This is the lower deck of a camera quadcopter's frame; nearly everything bolts to it. Positions are from its centre, x across and y aft, in mm.

- Four arm hinges on the 45° diagonals: four M2.5 screws each, 16 along the arm by 17 across, centred at radius 101. The hinge blocks are 25 wide.
- M3 patterns: controller tray 58 × 52 and power board 37 × 70, both centred; battery tray 58 × 128 about y = 24.
- Legs: M3 at x = ±41.5, y = ±55.5 and ±84.5. Their flanges, 24 × 40 about x = ±45.5, y = ±70, lie against the underside.
- Camera mount: M3 at x = ±10, y = −90. Battery socket: M3 at x = ±15, y = 92.
- At full thrust each hinge pulls outward with about 200 N; an upper plate takes the matching push.
- Loose leads need tying down, and users will add their own boards.
- Outdoor use, dry. 200 a year.

Everything here lies in one plane, so a flat sheet routed in one setting does the job without tooling. I use 2 mm phenolic laminate: it is cheap, cuts cleanly and insulates beside a live power board.

The body is 120 × 200 mm with bowed ends. Four 25 mm tabs, as wide as the hinge blocks, run out to radius 118, which leaves 9 mm beyond the outermost hinge screws. Across a pair of those 2.8 mm holes, 19.4 × 2 mm of laminate remains, so 200 N makes about 5 MPa. Bending beside the hinges adds to this and is the thing to test; a stiffer laminate can be cut from the same file.

M3 holes are 3.3 mm. Eight slots 3 mm wide are meant for cable ties. Four of them lie at x = ±30, y = ±58, which leaves 2 mm to the leg flanges; at x = ±35 the flanges, which begin at x = ±33.5, would shut their whole width from below. Each of these four has a 3.3 mm hole beside it at x = ±30, y = ±68, through which a 2.5 mm tie can come back. Added boards go on the spare 40 × 20 pattern about y = −62; the 20 and 30.5 mm squares lie under the power board and serve only a stack that takes its place. The outline's corners are rounded to 3 mm, which a router leaves easily and which spares the tab roots a notch.

CAD program (CadQuery, mm):

```python
"""Bottom plate."""

import cadquery as cq

CLEAR = {2: 2.4, 2.5: 2.8, 3: 3.3}
PLATE_T, PLATE_W, PLATE_L = 2, 120, 200
PLATE_BOW = 12
PLATE_CORNER = 3
TAB_REACH = 118
FORK_H = FORK_W = 25
SLOT_W = 3
TRAY_HOLES = (58, 52)
BAY_Y = 24
BAY_HOLES = (58, 128)
ARM_ANGLES = (315, 225, 135, 45)
PIVOT_R = 132
FORK_SCREWS_X, FORK_SCREWS = -31, (16, 17)
LEG_X = 45.5
LEG_Y = 70
FLANGE_HOLES = 29
FLANGE_BOLT_X = -4  # inboard of the leg, where the bolts have the longer lever in a landing
GIMBAL_Y = -115
NOSE_BOLTS = (20, 25)
BOARD_HOLES = (37, 70)
XT90_Y = 92
XT90_SCREWS = 30


def corners(size, at=(0, 0)):
    """The four corners of a rectangular pattern."""
    return [(at[0] + sx * size[0] / 2, at[1] + sy * size[1] / 2) for sx, sy in ((1, -1), (-1, -1), (-1, 1), (1, 1))]


FORK_HOLES = [
    (cq.Location((0, 0, 0), (0, 0, 1), a) * cq.Location((PIVOT_R + x, y, 0))).toTuple()[0]
    for a in ARM_ANGLES
    for x, y in corners(FORK_SCREWS, (FORK_SCREWS_X, 0))
]
LEG_HOLES = [(x, y + s * FLANGE_HOLES / 2) for x, y in corners((2 * (LEG_X + FLANGE_BOLT_X), 2 * LEG_Y)) for s in (-1, 1)]
NOSE_HOLES = [(s * NOSE_BOLTS[0] / 2, GIMBAL_Y + NOSE_BOLTS[1]) for s in (-1, 1)]
XT90_HOLES = [(s * XT90_SCREWS / 2, XT90_Y) for s in (-1, 1)]


def main_plate():
    """What the two main plates share: bowed ends, four tabs and the hinges' holes."""
    x, y = PLATE_W / 2, PLATE_L / 2 - PLATE_BOW
    body = (
        cq.Workplane("XY")
        .moveTo(-x, -y)
        .threePointArc((0, -PLATE_L / 2), (x, -y))
        .lineTo(x, y)
        .threePointArc((0, PLATE_L / 2), (-x, y))
        .close()
        .extrude(PLATE_T)
    )
    # each bar makes two opposite tabs
    bar = cq.Workplane("XY").rect(2 * TAB_REACH, FORK_W).extrude(PLATE_T)
    for a in ARM_ANGLES[-2:]:
        body = body.union(bar.rotate((0, 0, 0), (0, 0, 1), a))
    return (
        body.edges("|Z")
        .fillet(PLATE_CORNER)
        .pushPoints(FORK_HOLES)
        .circle(CLEAR[2.5] / 2)
        .cutBlind(PLATE_T)
    )


plate = (
    main_plate()
    .pushPoints(corners(TRAY_HOLES) + corners(BAY_HOLES, (0, BAY_Y)) + corners(BOARD_HOLES) + LEG_HOLES + NOSE_HOLES + XT90_HOLES)
    .circle(CLEAR[3] / 2)
    .cutBlind(PLATE_T)
    # spare patterns for stacks and payloads
    .pushPoints(corners((20, 20)) + corners((30.5, 30.5)) + corners((30, 16), (0, 56)) + corners((40, 20), (0, -62)))
    .circle(CLEAR[3] / 2)
    .cutBlind(PLATE_T)
    .pushPoints([(0, 0)])
    .circle(7)
    .cutBlind(PLATE_T)
    .pushPoints([(0, 73)])
    .slot2D(18, 9)
    .cutBlind(PLATE_T)
    # slots for cable ties; the four beside the legs' flanges have a hole each, through which the tie comes back
    .pushPoints([(s * x, 0) for s in (-1, 1) for x in (42, 50)] + corners((2 * 30, 2 * 58)))
    .slot2D(9, SLOT_W, 90)
    .cutBlind(PLATE_T)
    .pushPoints(corners((2 * 30, 2 * 68)))
    .circle(CLEAR[3] / 2)
    .cutBlind(PLATE_T)
)

result = plate
```
